Design the sliding block of a length stop. It hangs under an aluminium rail, 30 mm wide, in a dovetail groove 12.2 mm wide at the mouth, 4 mm deep, with 60 degree sides. An M5 wing screw, pressing on the rail's left side, locks it. The block's rear face is read against a rule.

Datum is the hinge axis, crosswise, 5.5 mm below the rail's underside and 5.5 mm ahead of the rear face. An arm with a 10 mm wide knuckle swings there on a 4 × 26 mm pin fixed in the arm. The arm's top is flat, 5.5 mm below the axis, and runs from 5.5 mm behind it to well ahead of the block. It must rest level and stop after dipping 8 degrees. An M5 shoulder screw with a lifting spring hangs from the block 28 mm ahead of the axis.

Sheet is pushed against the arm with about 50 N. It slides daily, dry. 1,000 a year.

The block slides on aluminium and carries little, so I mill it from 6061 bar and hard anodise it against wear.

The dovetail tongue is 12 mm wide and 3.6 mm high, which leaves play in width and depth. It is 36.5 mm long, three times its width, so it doesn't jam when pushed off-centre. On the left a cheek 8 mm thick rises beside the rail and takes the wing screw, halfway along the tongue. Tightening the screw pulls the tongue against one flank, and all the play goes.

A fork 10.2 mm wide takes the knuckle. The pin's hole is 4.03 mm, so the pin turns in the block, and it is blind at one end.

The body's underside is set 0.72 mm above the arm. A heel at the front comes down to meet the arm when level. When the arm dips, its short tail rises to meet the underside and stops it at 8 degrees. No separate stops are needed. The tail's top edge swings out past the block's rear face, so it is the arm's flat top that meets the underside, at its rear edge. Set to the height of the tail's edge instead, the underside would sit 0.1 mm higher and stop the arm only at 9.2 degrees.

CAD program (FreeCAD, mm):

```python
"""Carriage. The hinge axis lies at x = 0, z = 52.5; +x points to the rear, +y to the left as seen from the front."""

from math import cos, radians, sin, sqrt, tan

import FreeCAD as App
import Part
from FreeCAD import Vector

SLIP = 0.03
PLAY = 0.04
RAIL_Z = 58
RAIL_W = 30
DOVE_W = 12
DOVE_ANGLE = 60
TONGUE_L = 36.5
TONGUE_H = 3.6
CAR_L, CAR_TOP, HEEL_L = 55, RAIL_Z - PLAY, 8
CHEEK_Y, CHEEK_T, CHEEK_H = RAIL_W / 2 + 1.5, 8, 10
TAIL = 5.5
HINGE_Z = 52.5
HINGE_D = 4
HINGE_L = 26
KNUCKLE_W = 10
DIP = 8
FORK_L, FORK_W, FORK_R = 11, KNUCKLE_W + 0.2, 4.5
CAR_FRONT = TAIL - CAR_L
LOCK_X = CAR_FRONT + TONGUE_L / 2
LOCK_Z = CAR_TOP + CHEEK_H / 2
HOLDER_Z = 47
# at full dip the arm's flat top meets the underside's rear edge
CAR_Z = HINGE_Z + (TAIL * sin(radians(DIP)) - (HINGE_Z - HOLDER_Z)) / cos(radians(DIP))
LIFT_X = -28


def dovetail(wide, high):
    """Seen along x, with its neck on z = 0."""
    top = wide / 2 + high / tan(radians(DOVE_ANGLE))
    points = [
        Vector(0, -wide / 2, 0),
        Vector(0, wide / 2, 0),
        Vector(0, top, high),
        Vector(0, -top, high),
    ]
    return Part.Face(Part.makePolygon(points + points[:1]))


def carriage_plan():
    back = CAR_FRONT + TONGUE_L
    side = RAIL_W / 2
    start = Vector(back, side + TAIL, 0)
    end = Vector(back + TAIL, side, 0)
    reach = TAIL * (1 - 1 / sqrt(2))
    middle = Vector(back + reach, side + reach, 0)
    outline = Part.makePolygon([
        end,
        Vector(TAIL, side, 0),
        Vector(TAIL, -side, 0),
        Vector(CAR_FRONT, -side, 0),
        Vector(CAR_FRONT, CHEEK_Y + CHEEK_T, 0),
        Vector(back, CHEEK_Y + CHEEK_T, 0),
        start,
    ])
    corner = Part.Arc(start, middle, end).toShape()
    return Part.Face(Part.Wire(outline.Edges + [corner]))


plate = carriage_plan().translated(Vector(0, 0, CAR_Z)).extrude(Vector(0, 0, CAR_TOP - CAR_Z))
tongue = dovetail(DOVE_W, TONGUE_H).translated(Vector(CAR_FRONT, 0, CAR_TOP)).extrude(Vector(TONGUE_L, 0, 0))
cheek = Part.makeBox(TONGUE_L, CHEEK_T, CHEEK_H, Vector(CAR_FRONT, CHEEK_Y, CAR_TOP))
# the arm rests against this heel when level
heel = Part.makeBox(
    HEEL_L, RAIL_W / 2 + CHEEK_Y + CHEEK_T, CAR_Z - HOLDER_Z, Vector(CAR_FRONT, -RAIL_W / 2, HOLDER_Z)
)
carriage = plate.multiFuse([tongue, cheek, heel]).removeSplitter()

fork = Part.makeBox(2 * FORK_L, FORK_W, CAR_TOP, Vector(-FORK_L, -FORK_W / 2, 0))
fork = fork.makeFillet(FORK_R, [e for e in fork.Edges if e.BoundBox.ZLength > CAR_TOP / 2])
lift_hole = Part.makeCylinder(2.5, CAR_TOP + CHEEK_H - HOLDER_Z, Vector(LIFT_X, 0, HOLDER_Z))
lock_hole = Part.makeCylinder(2.5, CHEEK_T, Vector(LOCK_X, CHEEK_Y + CHEEK_T, LOCK_Z), Vector(0, -1, 0))
hinge_hole = Part.makeCylinder(
    (HINGE_D + SLIP) / 2, HINGE_L + 1.5, Vector(0, RAIL_W / 2, HINGE_Z), Vector(0, -1, 0)
)
for tool in (fork, lift_hole, lock_hole, hinge_hole):
    carriage = carriage.cut(tool)

result = carriage.removeSplitter()
Part.show(result)
```
